This sliding piece steers the oil in a four-port hydraulic valve designed for 315 bar and 60 L/min. Distances run from the bore's middle and apply to both sides.

- Bore: honed cast iron, 12.000 to 12.004 mm
- Supply chamber to 2.5 mm; a cylinder chamber from 6 to 13; a tank chamber from 17.25 to 22.25
- Middle position: all chambers separated, each edge leaking under 50 ml/min at 315 bar and 40 cSt
- Moves 3 mm each way and then opens at least 35 mm²
- Centring washers, bore 5.4 mm, seat at 24 mm; the piece must rest between them and lift one as it moves, against 15 to 27 N
- Push pins, 3.5 mm thick, meet its ends at 29 mm with peaks of 240 N
- The return jet should pull it shut as little as possible
- 10,000 cycles an hour in oil filtered to 20 µm
- 50,000 a year

Two lands do the sealing. Each is 11 mm wide and runs from 4 to 15 mm, so it covers its 7 mm chamber with 2 mm to spare at both edges. A 3 mm move opens 1 mm, or 38 mm².

The lands are ground to 11.994 mm and paired with a bore to 6 to 10 µm. At 10 µm an edge leaks about 27 ml/min. Each land has two grooves, 1 mm wide, to even out the pressure round it. In the middle position they lie inside the chamber, so the 2 mm seals stay whole.

Between the lands the neck is 7.5 mm. Outside them the shanks are 9.5 mm, which turns the return jet along the bore and still leaves 42 mm². The shanks end in shoulders at 24 mm for the washers, and 5 mm stems run on to the pins.

Dirt and constant cycling call for a hard skin, so I turn it from 16MnCr5, case-harden it and grind it. Fillets of 0.5 and 1 mm ease the corners at the lands.

The part in CadQuery (millimetres):

```python
"""Spool."""

import cadquery as cq

BORE_D = 12
CHAMBER_PITCH = 9.5
EDGE_W = 7
SEAT_X = 24  # where the spring washers seat
OVERLAP = 2
LAND_D = BORE_D - 0.006
LAND_W = EDGE_W + 2 * OVERLAP
SPOOL_NECK_D, SPOOL_FILLET, STEM_D, STEM_L, STEM_CHAMFER = 7.5, 0.5, 5, 5, 0.5
SHANK_D, SHANK_FILLET = 9.5, 1
BALANCE_W, BALANCE_D, BALANCE_PITCH = 1, 11.2, 5  # two grooves in each land

spool = (
    cq.Workplane("XY")
    .cylinder(2 * (SEAT_X + STEM_L), STEM_D / 2)
    .edges("%CIRCLE")
    .chamfer(STEM_CHAMFER)
    .union(cq.Workplane("XY").cylinder(2 * CHAMBER_PITCH, SPOOL_NECK_D / 2))
)

for side in (1, -1):
    land_z = side * CHAMBER_PITCH
    shank = (
        cq.Workplane("XY", origin=(0, 0, land_z))
        .circle(SHANK_D / 2)
        .extrude(side * (SEAT_X - CHAMBER_PITCH))
    )
    land = cq.Workplane("XY", origin=(0, 0, land_z)).cylinder(LAND_W, LAND_D / 2)
    spool = spool.union(shank).union(land)
    for z in (land_z - BALANCE_PITCH / 2, land_z + BALANCE_PITCH / 2):
        groove = (
            cq.Workplane("XY", origin=(0, 0, z - BALANCE_W / 2))
            .circle(LAND_D)
            .circle(BALANCE_D / 2)
            .extrude(BALANCE_W)
        )
        spool = spool.cut(groove)

for d, radius in [(SPOOL_NECK_D, SPOOL_FILLET), (SHANK_D, SHANK_FILLET)]:
    spool = (
        spool.edges("%CIRCLE")
        .filter(lambda e: abs(2 * e.radius() - d) < 0.01 and abs(e.Center().z) < SEAT_X - 1)
        .fillet(radius)
    )

result = spool
```
